- Protects a floating cable from sharp bends where it leaves the top of a pool cleaner, and fills the hole there.
- Datum: centre of the hole, on the upper face of its floor.
- Hole: 26.5 mm across in a floor 2.4 mm thick, which thins to 2.0 mm at the hole's rear edge. Above it is a well 32.6 mm across; below it is a hole 33 mm across.
- Cable: 9 mm across, running straight up through the centre. Its fixed 25 mm plug has already been passed through the hole.
- A clamp 7.7 mm below the datum takes the cable's pull. This part only sees sideways bending, in any direction.
- Fitted by hand once the casing is closed, and removable for service.
- Sun, chlorinated or salted water.
- 40,000 a year.

Since the plug can't come off, the sleeve has to go round the cable from the side. A 1.1 mm slit runs down its full length for that.

- TPE is soft enough to open at the slit, snap into the floor and bend with the cable. It is injection moulded and stripped off over its own grooves, so the mould needs no slides.
- The lower groove is 2.4 mm wide and 26.5 mm across, to match the floor. Where the floor thins, 0.4 mm of play is left. The bead below it stands out 1.6 mm and has a sloped lead-in.
- The flange above is 31.5 mm across and fits the well.
- A cone rises 20 mm and thins to a wall of 1.4 mm at its tip, so the cable's bend is spread along it.
- A 2.5 mm cable tie, black and weather-resistant, holds the slit shut. Without it, a side pull of a newton or two toward the slit spreads the soft wall, and the cable comes out of the cone. The tie lies in a groove 3 mm wide and 0.5 mm deep, centred 16 mm above the datum, which leaves 1.4 mm of wall. It is drawn up once the sleeve is in the floor, until the slit closes there, and its tail is cut flush. For service it is cut off and replaced.
- The bore opens from 9.1 to 9.8 mm toward the top.
- The skirt ends 5 mm below the datum, clear of the clamp.

The part in CadQuery (millimetres):

```python
"""Cable sleeve. A bend relief, slit down one side so that it goes round the cable behind its plug. A cable tie round the cone holds the slit shut."""

import cadquery as cq

CABLE_D = 9
PLUG_HOLE = 26.5

r, bore = PLUG_HOLE / 2, CABLE_D / 2

# A half section (radius, z) to revolve about z.
section = (
    cq.Sketch()
    .polygon([
        (r - 2.4, -5), (r - 0.5, -5), (r + 1.6, -3.4), (r + 1.6, -2.4), (r, -2.4), (r, 0), (r + 2.5, 0), (r + 2.5, 1.5), (bore + 3.5, 4),
        (bore + 2.38, 14.5), (bore + 1.72, 14.5), (bore + 1.72, 17.5), (bore + 2.07, 17.5),  # the cable tie's groove
        (bore + 1.8, 20),
        (bore + 0.4, 20), (bore + 0.05, 0.5), (r - 2.6, 0),
        (r - 2.4, -5),
    ])
    .vertices(cq.selectors.NearestToPointSelector((bore + 3.5, 4, 0)))
    .fillet(3)
)

slit = cq.Workplane("XY").box(1.1, r + 4, 27, centered=(True, False, False)).translate((0, -r - 4, -6))

sleeve = (
    cq.Workplane("XZ")
    .placeSketch(section)
    .revolve(360, (0, 0, 0), (0, 1, 0))
    .cut(slit)
)

result = sleeve
```
